Design the driven gear of a hand-cranked music box, 500,000 a year. It must turn the drum forward, yet slip below about 3 N mm when run backward, because the drum is then held only by delicate comb teeth.

Everything turns on a fixed 2 mm steel pin. Let z=0 be the floor of the recess in the drum's end, z running to the rear. The recess is 1.7 mm deep and has ten inward ratchet teeth, valleys at 7.0 mm radius, crests at 6.6 mm. Seen from the rear, the drum turns forward anticlockwise, and the teeth's steep faces look clockwise. A fixed wall stands at z=6.27; leave 0.04 mm at either end.

The steel worm crosses at 90°, its axis 6 mm from the pin at z=4. It is single-start and right-hand, with 0.942 mm lead, 20° pressure angle, 3.6 mm over its crests and a thread 0.33 mm thick at 3 mm diameter. The ratio is 30:1. Worst torque, with the drum blocked, is 170 N mm. Greased, indoors.

Gear and slipping clutch can be one acetal moulding, since acetal runs on steel and makes a good spring.

The ratio and lead fix 30 teeth on a 9 mm pitch circle. They are straight, so the part leaves the mould along its axis. The worm's thin steel thread leaves room for plastic teeth 0.51 mm thick, with 0.1 mm backlash. The 3.6 mm wide rim is cored round the hub to keep the walls even.

Two curved pawls, 0.8 × 1.3 mm in section, stand in front on a 2.6 mm spoke. Their tips reach 6.9 mm radius, 0.3 mm past the crests, and click over them backward. Forward, a blocked drum puts 170 / 2 / 6.8 = 12.5 N along each pawl and bows it outward. Its back lies only 0.2 mm inside the crests and comes to rest on them. The roots have 0.4 mm fillets. No reserve is left at that load, so it needs testing.

CAD program (CadQuery, mm):

```python
"""Worm wheel. Worm wheel, its front face on z = 0, with two curved pawls in front of it. The recess floor, z = 0 in the brief, is at z = -2 here."""

from math import acos, cos, degrees, pi, radians, sin, tan
import cadquery as cq

DRUM_Z = 11.8
END_GAP = 0.04  # at either end of the wheel
DRAFT = 1
BACK_Y = 33.3
MODULE = 0.3
PRESSURE_ANGLE = 20
ADDENDUM, DEDENDUM, LEAD = MODULE, 0.35, pi * MODULE
THREAD_T, BACKLASH = 0.33, 0.1  # at the pitch line; a thin steel thread leaves room for thick acetal teeth
WHEEL_TEETH, WHEEL_Y, WHEEL_W = 30, 29.2, 3.6  # straight teeth
HUB_D, THRUST_D = 4.6, 4
RATCHET_R = 7
RATCHET_Y = 27.2
PAWL_R, PAWL_T, PAWL_W, PAWL_GAP, PAWL_ROOT_R, SPOKE_W = 6.4, 0.8, 1.3, 0.3, 0.4, 2.6
DRIVE_D = 16
CAP_WALL = 1.2
PLAY = 0.05
AXLE_D = 2
SLOPE = tan(radians(DRAFT))
THRUST_Y = BACK_Y + (DRUM_Z - THRUST_D / 2) * SLOPE - END_GAP


def polar(radius, angle):
    return radius * cos(radians(angle)), radius * sin(radians(angle))


pitch_r, alpha = MODULE * WHEEL_TEETH / 2, radians(PRESSURE_ANGLE)
root_r, tip_r, step = pitch_r - DEDENDUM, pitch_r + ADDENDUM, 360 / WHEEL_TEETH


def half_tooth(r):
    roll = acos(min(1, pitch_r * cos(alpha) / r))
    return degrees((LEAD - THREAD_T - BACKLASH) / (2 * pitch_r) + tan(alpha) - alpha - tan(roll) + roll)


outline = cq.Workplane("XY").moveTo(*polar(root_r, -90 - half_tooth(root_r)))
for a in [k * step - 90 for k in range(WHEEL_TEETH)]:
    outline = (
        outline.threePointArc(polar(pitch_r, a - half_tooth(pitch_r)), polar(tip_r, a - half_tooth(tip_r)))
        .lineTo(*polar(tip_r, a + half_tooth(tip_r)))
        .threePointArc(polar(pitch_r, a + half_tooth(pitch_r)), polar(root_r, a + half_tooth(root_r)))
        .lineTo(*polar(root_r, a + step - half_tooth(root_r)))
    )
wheel = outline.close().extrude(WHEEL_W)

# cored round the hub
core = (
    cq.Workplane("XY", origin=(0, 0, CAP_WALL))
    .circle(root_r - 1)
    .circle(THRUST_D / 2)
    .extrude(WHEEL_W - CAP_WALL)
    .faces("<Z")
    .edges()
    .fillet(0.4)
)
wheel = wheel.cut(core)

thrust = (
    cq.Workplane("XY", origin=(0, 0, WHEEL_W))
    .circle(THRUST_D / 2)
    .extrude(THRUST_Y - WHEEL_Y - WHEEL_W)
)
hub = cq.Workplane("XY").circle(HUB_D / 2).extrude(RATCHET_Y + END_GAP - WHEEL_Y)
spoke = cq.Workplane("XY").rect(SPOKE_W, 2 * (PAWL_R - PAWL_T)).extrude(-PAWL_GAP)

pawl_plane = cq.Workplane("XY", origin=(0, 0, -PAWL_GAP))
gaps = (
    pawl_plane.pushPoints([(s * (SPOKE_W + DRIVE_D) / 2, s * DRIVE_D / 2) for s in (-1, 1)])
    .rect(DRIVE_D, DRIVE_D)
    .extrude(-PAWL_W)
)
tip = (
    pawl_plane.polyline([(PAWL_R - PAWL_T / 2, 0), polar(PAWL_R, -24), (RATCHET_R - 0.1, 0)])
    .close()
    .extrude(-PAWL_W)
)
root_1, root_2 = [
    cq.selectors.NearestToPointSelector((s * SPOKE_W / 2, s * (PAWL_T - PAWL_R), -PAWL_GAP - PAWL_W / 2))
    for s in (-1, 1)
]
pawls = (
    pawl_plane.circle(PAWL_R)
    .circle(PAWL_R - PAWL_T)
    .extrude(-PAWL_W)
    .union(pawl_plane.rect(SPOKE_W, 2 * PAWL_R - PAWL_T).extrude(-PAWL_W))
    .cut(gaps)
    .union(tip)
    .union(tip.rotate((0, 0, 0), (0, 0, 1), 180))
    .edges("|Z")
    .edges(root_1 + root_2)
    .fillet(PAWL_ROOT_R)
)

result = (
    wheel.union(thrust)
    .union(hub)
    .union(spoke)
    .union(pawls)
    .faces(">Z")
    .workplane(origin=(0, 0, 0))
    .hole(AXLE_D + PLAY)
)
```
